When a wire feeder stops, its spool must not run on and spill wire. A ring between the fixed steel wall and the turning plastic hub should therefore drag gently, adding 3 to 8 N to the pull on the wire as the coil shrinks from 106 to 80 mm radius. The hub's flat face runs from 34.5 to 60 mm diameter, 5.8 mm from the wall, and a spring presses it on with 60 N. Through the middle passes a 22 mm axle with a weld bead at its foot. The place is dusty, nobody will oil it, and a worn ring should cost next to nothing. Yearly number: 150.

Felt drags evenly, runs dry and takes up dust instead of scoring the hub. It comes in sheets, so the ring is simply laser-cut and glued to the wall.

Its outside is 60 mm, like the hub's face. The 34 mm hole leaves 6 mm round the axle for the weld bead. Between them lie 1,920 mm², on which 60 N press with only 0.03 MPa, so the felt should wear slowly.

With friction of about 0.3 the drag is 60 × 0.3 × 24 mm = 0.43 N m. That pulls the wire with 4 N on a full coil and 5.4 N on an empty one, inside the range. The friction is an assumption, to be tested with the real hub.

The felt is 6 mm thick, 0.2 mm more than the gap, so the hub touches it from the start.

The part in FreeCAD (millimetres):

```python
"""Brake felt."""

import FreeCAD as App
import Part
from FreeCAD import Vector

AXLE = (22, 6)


def sleeve(inner, outer, z0, z1):
    """A plain ring, by its diameters."""
    base = Vector(0, 0, z0)
    body = Part.makeCylinder(outer / 2, z1 - z0, base)
    bore = Part.makeCylinder(inner / 2, z1 - z0, base)
    return body.cut(bore)


FELT_FREE = 6

result = sleeve(AXLE[0] + 12, 60, 0, FELT_FREE)
Part.show(result)
```
